Each suction pad of a glass lifter needs a stiff, airtight back that joins its rubber seal to a sprung mount. Heights run from the glass: the seal grips the rim at 268 mm diameter, between 9 and 15 mm up, and the mount's two M10 posts stand 54 mm apart across the centre, on washers whose underside is at 31 mm. A G1/4 valve screws in 85 mm from the centre, square to the line of the posts, with its seat at 19 mm. In the worst case the glass pulls with 3 kN and drags sideways with 2 kN. With ten pads on a lifter, 1,500 a year are needed, and low mass matters.

At 1,500 a year a permanent die pays, and the stepped disc suits it: thick in the middle, thin at the rim, with no undercuts. In A356 the plate weighs about 1.6 kg. Steel of the same shape would weigh 4.6 kg, or 30 kg more on a lifter.

The section follows the load. The rim is 6 mm thick for the rubber to grip, the ring inside it 10 mm, and a cone leads up to an 88 mm boss, 22 mm thick. Where the cone meets the ring, 3 kN bends the plate by only about 22 MPa.

The post holes are tapped 15.5 mm deep and stay blind, with about 1.5 mm of metal under the drill's tip, so they cannot leak. The valve's hole goes right through the 10 mm ring, which holds its full 8 mm of thread. Sprue and riser stand on the boss, and both faces are turned after casting.

The part in OpenSCAD (millimetres):

```openscad
// Pad plate.

$fn = 96;

PORT_D = 13.157;
TAP_DRILL = 8.5;
PLATE_D = 268;
PLATE_FACE = 9;
PLATE_RIM = 15;
PLATE_STEP_D = 204;
PLATE_STEP = 19;
PLATE_CONE_D = 136;
PLATE_BOSS_D = 88;
PLATE_BOSS = 31;
PAD_PORT_R = 85;
POST_PITCH = 54;
POST_THREAD = 10;
POST_TAP_DEPTH = 15.5;
POST_DRILL_DEPTH = 18;
eps = 0.01;

// Half the section of a round piece, as [diameter, height].
module half_section(points) {
    polygon([for (p = points) [p[0] / 2, p[1]]]);
}

// A blind tapped hole that goes down from z = 0.
module blind_tap(size, drill, tap_depth, drill_depth) {
    rotate_extrude()
        half_section([
            [0, eps], [size, eps], [size, -tap_depth], [drill, -tap_depth],
            [drill, -drill_depth], [0, -drill_depth - 0.3 * drill]
        ]);
}

PLATE_OUTLINE = [
    [0, PLATE_FACE], [PLATE_D, PLATE_FACE], [PLATE_D, PLATE_RIM],
    [PLATE_STEP_D + 2 * (PLATE_STEP - PLATE_RIM), PLATE_RIM],
    [PLATE_STEP_D, PLATE_STEP], [PLATE_CONE_D, PLATE_STEP],
    [PLATE_BOSS_D, PLATE_BOSS], [0, PLATE_BOSS]
];

module plate() {
    difference() {
        rotate_extrude($fn = 360)
            half_section(PLATE_OUTLINE);
        translate([0, PAD_PORT_R, PLATE_FACE - eps])
            cylinder(d = PORT_D, h = PLATE_STEP - PLATE_FACE + 2 * eps);
        for (x = [-POST_PITCH / 2, POST_PITCH / 2])
            translate([x, 0, PLATE_BOSS])
                blind_tap(POST_THREAD, TAP_DRILL, POST_TAP_DEPTH, POST_DRILL_DEPTH);
    }
}

plate();
```
